- Holds one track's drive motor and keeps it dry, lying lengthwise between the two runs of a belt. 60 a year.
- Datum: motor axis and the rear face, where a gearbox bolts on with four M3 screws, 15 mm above and below the axis, 12.5 mm to one side and 7 mm to the other. The gearbox's 12 mm spigot, 1.3 mm long, centres in the mouth of the shaft seal's seat.
- Motor: 26 mm diameter, 92 mm long, with three M3 threads on a 20 mm circle. Its 6 mm shaft leaves rearward through a 6 x 12 x 4 lip seal; its wires leave at the front.
- Belt teeth pass 22 mm above and below the axis. A 4 mm slide rail under the upper run presses inward with up to 850 N.
- Two side plates hold the case between faces 32 mm apart.
- An M8x1 panel socket enters from one side.
- An idler wheel leaves 130 mm of length.
- Works under water and silt; the motor must come out for repair.

The motor has to go in from one end and stay dry, so the case is one piece of 6061 bar, bored 26.1 mm from the front and anodised.

- **Height:** 36 mm. With the 4 mm rail on top, that reaches 22 mm from the axis, just under the belt's teeth.
- **Rear wall:** 7 mm thick. It takes the lip seal 5.5 mm deep and the countersunk motor screws.
- **Length:** 121.5 mm. The motor ends 99 mm from the rear face, the socket sits at 103.5 mm, and an M28x1 mouth for a sealing plug follows.
- **Sides:** 32 mm across leaves about 3 mm beside the bore and 2 mm beside the plug's thread.
- **Screws:** eight of the side plates' nine threads sit in the corners, clear of the round bore, and one in the rear wall. The rail's thread stands 9.4 mm off centre, where the metal is 9 mm deep instead of 5, so the blind hole can't break into the dry room.

The part in FreeCAD (millimetres):

```python
"""Motor case. x runs forward, y up and z across; the motor's axis lies at y = 47, z = 0, and the rear face at x = -5.5."""

import math
import FreeCAD as App
import Part
from FreeCAD import Vector

ALONG, BACK = Vector(1, 0, 0), Vector(-1, 0, 0)
OUT = Vector(0, 1, 0)
PITCHES = {2: 0.4, 3: 0.5, 4: 0.7, 5: 0.8, 6: 1.0, 8: 1.0}  # M8 is the fine thread of a gland
CLEARANCES = {2: 2.4, 3: 3.4, 4: 4.5, 5: 5.5}
WHEEL_Y = 47
CASE_REAR, CASE_FRONT, CASE_WALL, CASE_H, CASE_W, CASE_BORE = -5.5, 116, 7, 36, 32, 26.1
CASE_SEAL_SEAT = 5.5
CASE_TOP = WHEEL_Y + CASE_H / 2
CASE_SCREWS = [(x, WHEEL_Y + y) for x in (11, 112) for y in (-14.5, 14.5)]  # the rear pair stands forward of the holes for the gearbox's screws
WALL_SCREW_AT = (CASE_REAR + CASE_WALL / 2, 50)
PLUG_BORE = 26.3
RAIL_SCREWS = [(-25.5, 0), (77, -9.4)]  # the first is in the gearbox, the second in the case
GLAND_AT = (98, WHEEL_Y)
TRACK_MOTOR_PCD = 20
TRACK_MOTOR_TURN = 60
BEVEL_SCREWS = [(y, z) for y in (-15, 15) for z in (-12.5, 7)]


def sin(angle):
    return math.sin(math.radians(angle))


def cos(angle):
    return math.cos(math.radians(angle))


def polar(radius, angles):
    """Points at angles from the top."""
    return [(-radius * sin(a), radius * cos(a)) for a in angles]


def facing(point, normal):
    """A place on a face; its z points out of the metal."""
    return App.Placement(Vector(*point), App.Rotation(Vector(0, 0, 1), normal))


def on_face(points, z, side=1):
    return [facing((x, y, z), Vector(0, 0, side)) for x, y in points]


def section(points):
    """The half section (radius, z) of a round piece."""
    corners = [Vector(r, 0, z) for r, z in points]
    return Part.Face(Part.makePolygon(corners + corners[:1]))


def sink(shape, places, points):
    tool = section([(0, 0), *points]).revolve(Vector(0, 0, 0), Vector(0, 0, 1), 360)
    return shape.cut([tool.transformed(place.toMatrix()) for place in places])


def bore(shape, places, *steps, lead=0):
    """A hole in steps of (diameter, depth), with a lead-in at its mouth."""
    radius, depth = steps[0][0] / 2, 0
    points = [(radius + lead, 0), (radius, -lead)] if lead else [(radius, 0)]
    for k, (diameter, depth_to) in enumerate(steps):
        points += [(diameter / 2, -depth)] * (k > 0) + [(diameter / 2, -depth_to)]
        depth = depth_to
    return sink(shape, places, [*points, (0, -depth)])


def tapped(shape, places, size, depth):
    """A blind thread, drilled three pitches deeper."""
    core, end = (size - PITCHES[size]) / 2, depth + 3 * PITCHES[size]
    return sink(shape, places, [(size / 2, 0), (size / 2, -depth), (core, -depth), (core, -end), (0, -end - 0.6 * core)])


def countersunk(shape, places, size, depth):
    """For an ISO 10642 head."""
    head, hole = 1.12 * size, CLEARANCES[size] / 2
    return sink(shape, places, [(head, 0), (hole, hole - head), (hole, -depth), (0, -depth)])


def motor_screws(pcd, turn=0):
    return polar(pcd / 2, (turn + 60, turn + 180, turn - 60))


length, low = CASE_FRONT - CASE_REAR, CASE_TOP - CASE_H
case = Part.makeBox(length, CASE_H, CASE_W, Vector(CASE_REAR, low, -CASE_W / 2))
front_edges = [e for e in case.Edges if e.CenterOfMass.x > CASE_FRONT - 0.01 and abs(e.CenterOfMass.z) < 0.01]
case = case.makeFillet(3.5, front_edges)
case = bore(case, [facing((CASE_FRONT, WHEEL_Y, 0), ALONG)], (28, 7), (PLUG_BORE, 14), (CASE_BORE, length - CASE_WALL))  # M28x1 for the plug
case = bore(case, [facing((CASE_REAR, WHEEL_Y, 0), BACK)], (12, CASE_SEAL_SEAT), (7, CASE_WALL), lead=0.3)
case = countersunk(case, [facing((CASE_REAR, WHEEL_Y + y, z), BACK) for z, y in motor_screws(TRACK_MOTOR_PCD, TRACK_MOTOR_TURN)], 3, CASE_WALL)
case = tapped(case, [facing((CASE_REAR, WHEEL_Y + y, z), BACK) for y, z in BEVEL_SCREWS], 3, 10.8)
for side in (1, -1):
    case = tapped(case, on_face(CASE_SCREWS, side * CASE_W / 2, side), 3, 7)
case = bore(case, on_face([GLAND_AT], CASE_W / 2), (8, 8))  # M8x1 panel socket
case = tapped(case, on_face([WALL_SCREW_AT], CASE_W / 2), 3, 7)
case = tapped(case, [facing((x, CASE_TOP, z), OUT) for x, z in RAIL_SCREWS[1:]], 3, 5.4)

result = case.removeSplitter()
Part.show(result)
```
